The debris basket of a pool robot lets water out through windows in its sides, and this part holds the filter cloth in one of the two large ones. Measured from the window's middle on the basket's inner face, the window is 216.4 mm wide and 172.4 mm high, with a notch 27.6 mm wide and 28 mm high at the middle of its lower edge and one 13.6 mm wide and 16 mm high at the middle of its upper edge; the wall round it thickens from 2.3 mm at the bottom to 4.1 mm at the top. Two cloths, a fine one of 0.5 mm and a coarse net of 0.8 mm inside it, must stay fixed to the part. Water flows outward with up to 2.5 kPa across a dirty cloth, and the owner takes the part out by hand to wash it. 40,000 a year are needed.

The flow pushes outward with 2.5 kPa × 0.036 m² = 90 N. I therefore let the panel go in from inside, with a lip 3 mm wide, open only at the clips, that the flow presses onto the wall. The clips then only hold it when the pump is off.

PP is moulded straight onto the fine cloth, to which the net is sewn, so both are fixed without glue, and it is tough enough for clips that are used often.

The frame is a grid 8 mm deep with 3 mm bars, four cells wide and two high. An upright bar on its own would bend at about 16 MPa; the crossbar takes part of that.

Four barbs, two above and two below, click out round the window's edge. Their backs lie at different depths, because the wall is thicker at the top. Two thumb pads near the upper edge give a firm place to push, so the thumbs do not press on bare cloth. Square backs, which catch 0.6 mm behind the wall, would lock against that push. The backs of the two upper barbs therefore lean by 45°, to 0.8 mm further out at the tip than at the root, so that the push bends the rim and slides them free. The panel first drops by its 0.2 mm of play, so the rim has to bend by 0.4 mm. As a beam of PP (1300 MPa) 48 mm long, 3.8 mm thick and 8 mm deep, fixed at both ends, it presses each barb with about 33 N. At 45° and with friction of 0.3 the push must be 1.9 times that, about 60 N from each thumb, which an adult can give. The panel then tilts inward and lifts off the lower two, whose backs are square.

The part in CadQuery (millimetres):

```python
"""Long panel; seen from outside the basket, x points right, y up and z toward the viewer, with z = 0 on the wall's inner face."""

import math
import cadquery as cq

DRAFT, SLIGHT = math.tan(math.radians(1)), math.tan(math.radians(0.6))  # draft of this part; lean of the basket's wall
SHUT_ANGLE = 4  # lean of the edges at which the halves of a mould shut on each other
SHUT = math.tan(math.radians(SHUT_ANGLE))
SIDES = (1, -1)  # the two signs of x or y
BASKET_Z = 51
BASKET_WALL = 2.2
PANEL_Z, PANEL_HIGH, LONG_PANEL = 149, 172, 216
CATCH_HALF = 12
CATCH_HIGH = 42
TAB_HALF = 7
TAB_HIGH = 16
THUMB_R = 10
PANEL_OUT = 2.2
PANEL_IN = -5.8
PANEL_LIP = 1.8
PANEL_COLUMNS = 4
RIB = 3


def outline(corners, inset):
    """Right-angled corners, listed counterclockwise, moved inward by inset."""
    points = []
    for k, (x, y) in enumerate(corners):
        (x0, y0), (x1, y1) = corners[k - 1], corners[(k + 1) % len(corners)]
        points.append((x - inset * math.copysign(1, y1 - y0), y + inset * math.copysign(1, x1 - x0)))
    return points


def prism(corners, start, end, inset=0, draft=0):
    """An outline drawn out along z; with draft it narrows from start to end."""
    return (
        cq.Workplane("XY", origin=(0, 0, start))
        .polyline(outline(corners, inset))
        .close()
        .workplane(offset=end - start)
        .polyline(outline(corners, inset + draft * abs(end - start)))
        .close()
        .loft(ruled=True)
    )


def rect(u0, u1, v0, v1):
    return [(u0, v0), (u1, v0), (u1, v1), (u0, v1)]


def mirrored(half):
    """A whole outline from the corners of its half at positive x."""
    return half + [(-x, y) for x, y in half[::-1]]


def basket_wall(z):
    return BASKET_WALL + (z - BASKET_Z) * SLIGHT


def barb_slot(x, s, back, reach):
    """The slot in a panel's lip under a barb; its sides lean."""
    foot, head = 6 + SHUT * (back + PANEL_LIP), 6 + SHUT * back
    start = PANEL_HIGH / 2 - 0.1
    return (
        cq.Workplane("XZ", origin=(0, s * start, 0))
        .polyline([(x - foot, -PANEL_LIP), (x + foot, -PANEL_LIP), (x + head, 0), (x - head, 0)])
        .close()
        .extrude(-s * (reach - start))
    )


wide, high, columns = LONG_PANEL, PANEL_HIGH / 2, PANEL_COLUMNS

# The nominal outline, 0.2 inside the window's edge, has a notch in the middle of its lower and upper edges
catch, catch_top = CATCH_HALF + 2, -high + CATCH_HIGH - 14
tab_low = high - TAB_HIGH
plan = mirrored([
    (catch, catch_top), (catch, -high), (wide / 2, -high),
    (wide / 2, high), (TAB_HALF, high), (TAB_HALF, tab_low),
])

panel = (
    prism(plan, -PANEL_LIP, PANEL_IN, 0.1, DRAFT)
    .union(prism(plan, -PANEL_LIP, PANEL_OUT, 0.1, DRAFT))
    .union(prism(plan, -PANEL_LIP, 0, -3, DRAFT))
)

# In the middle of each corner cell: a barb and the slot under it
barb_x = wide / 2 * (1 - 1 / columns)
for s in SIDES:
    back = basket_wall(PANEL_Z + s * high) + 0.1
    # The upper barbs' backs lean by 45 degrees, so that a push on the thumb pads frees them
    tip = [(0.8, back + 0.8)] if s > 0 else [(0.8, back), (0.75, back + 0.8)]
    barb = [(-2.2, -PANEL_LIP), (-0.1, -PANEL_LIP), (0, back), *tip, (-0.5, back + 3), (-1.9, back + 3)]
    for x in (barb_x, -barb_x):
        panel = panel.cut(barb_slot(x, s, tip[0][1], high + 4)).union(
            cq.Workplane("YZ", origin=(x - 6, 0, 0))
            .polyline([(s * (high + u), v) for u, v in barb])
            .close()
            .extrude(12)
        )

# The cells at positive x, between the ribs and a frame 4 wide; the inner ones go around the notches
rib = RIB / 2
post = wide / columns
side, top = wide / 2 - 4, high - 4
cells = [
    rect(post + rib, side, -top, -rib),
    rect(post + rib, side, rib, top),
    [
        (rib, catch_top + 4), (catch + 4, catch_top + 4), (catch + 4, -top),
        (post - rib, -top), (post - rib, -rib), (rib, -rib),
    ],
    [
        (rib, rib), (post - rib, rib), (post - rib, top),
        (TAB_HALF + 4, top), (TAB_HALF + 4, tab_low - 4), (rib, tab_low - 4),
    ],
]
for cell in cells:
    opening = prism(cell, PANEL_IN, PANEL_OUT, 0, -DRAFT)
    panel = panel.cut(opening).cut(opening.mirror("YZ"))

# two pads on which the thumbs push it out
pads = (
    cq.Workplane("XY", origin=(0, 0, PANEL_IN))
    .pushPoints([(s * wide / columns, high - 4) for s in SIDES])
    .circle(THUMB_R)
    .extrude(2)
    .intersect(cq.Workplane("XY", origin=(0, 0, PANEL_IN)).rect(wide - 4, PANEL_HIGH - 4).extrude(2))
)

result = panel.union(pads)
```
